Once eight wires lie in the rear of a network jack, something must hold them down, show their colours and still come off for rewiring. The datums are the tops of two rows of posts and the middle between the rows. Each row is 4.2 mm thick, 16.6 mm long and centred 6.4 mm from the middle. Its 0.7 mm wire slots sit at ±2.7 and ±5.9 mm along it, with floors 6.0 mm below the tops. Across each slot, in the middle of the row, stands a contact 0.5 mm thick. On the outer sides a rib 1.1 mm wide under each slot, up to its floor, and a pad 2.8 mm wide at mid-length, up to 6.3 mm below the tops, stand 0.4 mm proud. Above the pad a recess 2.4 mm wide and 1.5 mm deep runs up to the tops. In it is a catch 1.2 mm wide, whose edge lies 7.8 mm from the middle, with an underside that slopes from 2.7 mm below the tops at that edge to 3.9 mm at 7.0 mm from the middle. A 6 mm cable leaves straight back between the rows. The piece may rise 5 mm above the tops. Hand or pliers press it on; 2,000,000 a year.

Colours must stay visible, so the cap is moulded in clear polycarbonate in a polished tool. Two channels with 1.1 mm walls straddle the rows with 0.05 mm a side. Pushers 0.6 mm thick enter the slots on both sides of each contact. Ribs 0.6 mm high land on the post tops and stop the pushers 1.1 mm above the slot floors, so the wires are held but not crushed.

Each outer wall has a barb that reaches 0.35 mm under the catch. The wall flexes to let it pass, and the catch's slope lets a firm pull free it. A window in the base under each barb saves a slide in the mould.

The base has a U-shaped opening, 5.6 mm wide, that slips over the cable from one end and pinches its 6 mm jacket. A round tab closes the other end. Notches in the walls clear the wire ends.

The part in CadQuery (millimetres):

```python
"""Stuffer cap, upside down: z runs from its outer face toward the rows, whose tops lie at z = 1.7; the rows run along y."""

import cadquery as cq

DRAFT, PLAY, EDGE = 0.5, 0.1, 0.3
WALL = 1.1
ROW_X = 6.4
ROW_T = 4.2
PAIR_Y = 4.3
SLOT_PITCH = 3.2
SLOTS = [pair * PAIR_Y + wire * SLOT_PITCH / 2 for pair in (-1, 1) for wire in (-1, 1)]
ROW_IN, ROW_OUT = ROW_X - ROW_T / 2, ROW_X + ROW_T / 2
CAP_L, CAP_H, CAP_MIDDLE_H, CAP_INNER_H, CAP_R = 16.2, 8.3, 8, 6, 0.6
NOTCH_TOP, NOTCH_END, NOTCH_D, NOTCH_R = 2.2, 1.2, 1.7, 0.4
BARB_W, BARB_H, BARB_Z, BARB_L = 1.5, 1.1, 5, 2
PUSHER_T, PUSHER_L, CABLE_W, BRIDGE, TAB_W = 0.6, 0.7, 5.6, 4, 5.6
CAP_STOP = 0.6  # ribs that land on the posts, and leave 1.1 for the wires under notches and pushers
CAP_IN, CAP_OUT = ROW_IN - PLAY / 2, ROW_OUT + PLAY / 2


def drafted(x0, x1, width, z0, z1, ys=(0,)):
    """Blocks or pockets that have their size at z0 and narrow toward z1 by the draft."""
    return (
        cq.Workplane("XY", origin=(0, 0, z0))
        .pushPoints([((x0 + x1) / 2, y) for y in ys])
        .rect(abs(x1 - x0), width)
        .extrude(z1 - z0, taper=DRAFT)
    )


def even(half, about=0):
    """A symmetric outline from its right half."""
    return [(about + u, z) for u, z in half] + [(about - u, z) for u, z in half[::-1]]


def barb_windows():
    """Openings in the cap's base under its two barbs."""
    window = drafted(CAP_OUT - BARB_H - PLAY, CAP_OUT + PLAY, BARB_W + 2 * PLAY, 0, BARB_Z)
    return window.mirror("YZ", union=True)


# Base, with an opening that pinches the cable's jacket
cap = (
    cq.Workplane("XY")
    .box(2 * (CAP_OUT + WALL), CAP_L, WALL, centered=(True, True, False))
    .faces("<Z")
    .edges()
    .fillet(CAP_R)
)
opening = cq.Workplane("XY").center(0, BRIDGE + CAP_L / 2).slot2D(2 * CAP_L, CABLE_W, 90).extrude(WALL)
cap = cap.cut(opening)

# Round tab that closes the trough
tab_plane = cq.Workplane("XZ", origin=(0, WALL - CAP_L / 2, 0))
tab = tab_plane.moveTo(0, CAP_INNER_H - TAB_W / 2).circle(TAB_W / 2).extrude(WALL)
tab_foot = (
    cq.Workplane("XZ", origin=(0, WALL - CAP_L / 2, 0))
    .polyline(even([(TAB_W / 2 + PLAY, WALL), (TAB_W / 2, CAP_INNER_H - TAB_W / 2)]))
    .close()
    .extrude(WALL)
)
cap = cap.union(tab.union(tab_foot))

for s in (1, -1):
    # A channel for each row with its stop rib, a pusher on either side of each contact, and the barb
    barb = (
        cq.Workplane("XZ", origin=(0, BARB_W / 2, 0))
        .polyline([
            (s * (CAP_OUT + PLAY), BARB_Z),
            (s * (CAP_OUT - BARB_H), BARB_Z),
            (s * (CAP_OUT - BARB_H), BARB_Z + EDGE),
            (s * (CAP_OUT + PLAY), BARB_Z + BARB_L),
        ])
        .close()
        .extrude(BARB_W)
    )
    cap = (
        cap.union(drafted(s * CAP_OUT, s * (CAP_OUT + WALL), CAP_L, WALL, CAP_H))
        .union(drafted(s * CAP_IN, s * (CAP_IN - WALL), CAP_L, WALL, CAP_INNER_H))
        .union(drafted(s * (CAP_OUT + EDGE), s * (CAP_OUT - PUSHER_L), PUSHER_T, WALL, CAP_H - NOTCH_D, SLOTS))
        .union(drafted(s * (CAP_IN - EDGE), s * (CAP_IN + PUSHER_L), PUSHER_T, WALL, CAP_H - NOTCH_D, SLOTS))
        .union(drafted(s * (ROW_X - PUSHER_T / 2), s * (ROW_X + PUSHER_T / 2), CAP_L - 2 * CAP_R, WALL, WALL + CAP_STOP))
        .union(barb)
    )
cap = cap.cut(barb_windows())

# Notches over the wire ends and the rows' ribs, and a shallow cut over the pad between them
for y in SLOTS:
    notch = (
        cq.Workplane("YZ", origin=(-(CAP_OUT + WALL), 0, 0))
        .polyline(even([(NOTCH_END / 2, CAP_H - NOTCH_D), (NOTCH_TOP / 2, CAP_H)], y))
        .close()
        .extrude(2 * (CAP_OUT + WALL))
        .edges("|X")
        .edges("<Z")
        .fillet(NOTCH_R)
    )
    cap = cap.cut(notch)
middle = cq.Workplane("XY", origin=(0, 0, CAP_MIDDLE_H)).box(
    2 * (CAP_OUT + WALL), SLOTS[2] - SLOTS[1], CAP_H - CAP_MIDDLE_H, centered=(True, True, False)
)
cap = cap.cut(middle)

result = cap
```
